We need 720 of these rollers a year for the deck of a factory vehicle. They carry and drive a pallet on two flat stainless runners, each 50 mm wide.

A roller sits near each end of a driven cross shaft. The shaft's axis is 262 mm above the floor and the runner's underside must ride at 300 mm. From the vehicle's centreline, the runner is centred at 191 mm. The shaft offers a seat of 36.06 mm diameter from 172 to 212 mm. Outboard of it the shaft drops to 31 mm, with a 1 mm blend in the corner. Inboard of it the shaft narrows to 32 mm, in a curve of 20 mm radius. A rail wall stands at 226 mm, and a guide strip on it reaches in to 221 mm.

At worst one roller carries 12.5 kN, when a load of 1,500 kg leaves off centre. It must pass on the drive torque, 150 N m at most, without slipping on the shaft. Oil and dust are likely.

The two heights fix the radius at 38 mm, so the tread is 76 mm in diameter. I make it 50 mm wide, as wide as the runner, with 2 mm chamfers. Under 12.5 kN the 46 mm line of contact sees about 510 MPa, which C45 takes; a soft tyre would sink and change the height.

The part is turned, tread and bore in one chucking, so they run true to each other. The 36 mm bore is 0.06 mm smaller than the seat, and the press fit carries the torque without a key: at a friction of 0.1 its 40 mm length holds about 1,000 N m.

A 4 mm lip at the outer end, bored to 33 mm, stops against the seat's shoulder and sets the roller's place. It also clears the blend on the 31 mm shaft. At the inner end the bore overhangs the seat by 6 mm, so its edge does not bite into the shaft. Zinc plating keeps off rust, except on the tread, where the runners wear it away. The bore is plugged for plating, as 0.008 mm of zinc on its wall would tighten the fit by 0.016 mm.

The part in build123d (millimetres):

```python
"""Roller. Its axis is z, which runs outward from its inner end, 166 mm from the vehicle's centreline."""

from functools import cache
from build123d import *

ROLLER_D = 76
ROLLER_W = 50
ROLLER_SEAT = 36
SHAFT_COLLAR = 31
COLLAR_BLEND = 1
ROLLER_LIP = 4


def shape(corners, radius=0):
    """A face through corners, with these rounded."""
    if sum(a[0] * b[1] - a[1] * b[0] for a, b in zip(corners, corners[1:] + corners[:1])) < 0:
        corners = corners[::-1]
    with BuildSketch() as sketch:
        Polygon(*corners, align=None)
        if radius:
            fillet(sketch.vertices(), radius)
    return sketch.sketch


def turned(outline):
    """A solid of revolution about z from (radius, z) or (radius, z, chamfer) corners."""
    corners = []
    for before, here, after in zip(outline[-1:] + outline, outline, outline[1:] + outline[:1]):
        p = Vector(*here[:2])
        corners += [p + (Vector(*q[:2]) - p).normalized() * here[2] for q in (before, after)] if len(here) > 2 else [p]
    with BuildPart() as part:
        with BuildSketch(Plane.XZ):
            add(shape([(p.X, p.Y) for p in corners]))
        revolve(axis=Axis.Z)
    return part.part


@cache
def make_roller():
    r, R, lip, depth = ROLLER_SEAT / 2, ROLLER_D / 2, SHAFT_COLLAR / 2 + COLLAR_BLEND, ROLLER_W - ROLLER_LIP
    return turned([(r, 0, 0.5), (R, 0, 2), (R, ROLLER_W, 2), (lip, ROLLER_W, 0.5), (lip, depth), (r, depth)])


result = make_roller()
```
